Each side brush of a floor cleaning robot must follow the floor and its own wear while it turns at 200 rpm. This part joins the brush to its drive spindle and lets it slide. Heights are from the top of the brush hub, at working height.

- Brush hub: centring recess 16.2 mm across and 5 deep; three M3 inserts on a 25 mm circle.
- Spindle: 11.85 mm, from height 5 up to an 18 mm shoulder at 30.
- Cross pin in the spindle: 4 mm slotted spring pin (ISO 8752), 18 long, at height 14. It measures 4.4 to 4.6 mm before fitting, and is driven in with the spindle already in this part.
- A spring 10 mm across stands between recess floor and spindle foot, and needs a free passage.
- Travel: 7 mm down, 3 mm up, with stops at both ends.
- Torque: about 0.1 N m on the floor, 1.2 N m at worst.
- Only 2.6 N press a worn brush down, so sliding must be easy amid dust.

We need 600 a year.

Torque and sliding meet at one place, the cross pin, so I give it a slot in a turned aluminium sleeve. The slot is 4.8 mm wide and runs from height 8.7 to 23.3: up to 4.6 mm for the pin's open ends, plus 10 mm of travel. Its upper end stops the drop at 7 to 7.3 mm, depending on how far those ends open. The sleeve's top, at 27, meets the spindle's shoulder after 3 mm of rise.

The 12 mm bore goes right through and houses the spring below the spindle. A 16 mm pilot, 4 mm long, centres the brush. The 32 mm flange, 5 mm thick, takes the three screws; the 18 mm barrel leaves room for their cap heads.

At 0.1 N m the pin presses on the slot with about 13 N in all. Bare aluminium would gall there, so the part is hard anodised and sealed with PTFE. The 0.15 mm between bore and spindle leaves room for that coat. The slot is milled from both sides after turning.

The spring pin sets the slot's width. The pin goes in through the slot at 4.4 to 4.6 mm, and its free ends spring partly open again beyond the spindle. A slot of 4.3 mm would be up to 0.3 mm too tight, and the coat takes a little more: the pin would scrape the coat and could jam the slide. At 4.8 mm the thickest pin has 0.2 mm of play, less the coat.

CAD program (FreeCAD, mm):

```python
"""Brush coupling. Hard anodised, undyed, and sealed with PTFE, so that its slot slides on the pin under the brush's torque."""

import math
import FreeCAD as App
import Part
from FreeCAD import Vector

CLEAR = {3: 3.4, 4: 4.5, 5: 5.5, 6: 6.6}


def ring(centre, d, count, start=0):
    """Points on a bolt circle."""
    turns = [math.radians(start + 360 * k / count) for k in range(count)]
    return [(centre[0] + d / 2 * math.cos(a), centre[1] + d / 2 * math.sin(a)) for a in turns]


COUPLING_D, COUPLING_FLANGE, COUPLING_H, COUPLING_PCD = 18, 32, 27, 25
BRUSH_DROP = 7
BRUSH_RISE = 3
BRUSH_PIN_Z = 14


def rod(d, start, end, at=(0, 0)):
    """A cylinder at a point of the XY plane, from start to end along its normal."""
    return Part.makeCylinder(d / 2, end - start, Vector(at[0], at[1], start))


def slot(w, h, start, end, z):
    """An upright slot with round ends, centred at height z, from start to end along X."""
    r = w / 2
    low, high = z - h / 2 + r, z + h / 2 - r
    a, b = Vector(start, r, low), Vector(start, r, high)
    c, d = Vector(start, -r, high), Vector(start, -r, low)
    outline = Part.Wire([
        Part.LineSegment(a, b).toShape(),
        Part.Arc(b, Vector(start, 0, high + r), c).toShape(),
        Part.LineSegment(c, d).toShape(),
        Part.Arc(d, Vector(start, 0, low - r), a).toShape(),
    ])
    return Part.Face(outline).extrude(Vector(end - start, 0, 0))


COUPLING_PILOT = (16, 4)
COUPLING_T = 5
COUPLING_BORE = 12
COUPLING_SLOT, COUPLING_SLOT_Z = (4.8, 4.6 + BRUSH_DROP + BRUSH_RISE), BRUSH_PIN_Z + (BRUSH_DROP - BRUSH_RISE) / 2  # the spring pin's free ends measure up to 4.6

coupling = rod(COUPLING_PILOT[0], -COUPLING_PILOT[1], 0).multiFuse([
    rod(COUPLING_FLANGE, 0, COUPLING_T),
    rod(COUPLING_D, COUPLING_T, COUPLING_H),
]).removeSplitter()
ends = [e for e in coupling.Edges
        if abs(e.CenterOfMass.z - COUPLING_H) < 1e-4 or abs(e.CenterOfMass.z + COUPLING_PILOT[1]) < 1e-4]
coupling = coupling.makeChamfer(0.5, ends)

coupling = coupling.cut(rod(COUPLING_BORE, -COUPLING_PILOT[1], COUPLING_H))  # H7, for the spindle
top = [e for e in coupling.Edges if abs(e.CenterOfMass.z - COUPLING_H) < 1e-4]
coupling = coupling.makeChamfer(0.5, [min(top, key=lambda e: e.Length)])

coupling = coupling.cut([rod(CLEAR[3], 0, COUPLING_T, at) for at in ring((0, 0), COUPLING_PCD, 3, 30)])
coupling = coupling.cut(slot(*COUPLING_SLOT, -COUPLING_D, COUPLING_D, COUPLING_SLOT_Z))

result = coupling
Part.show(result)
```
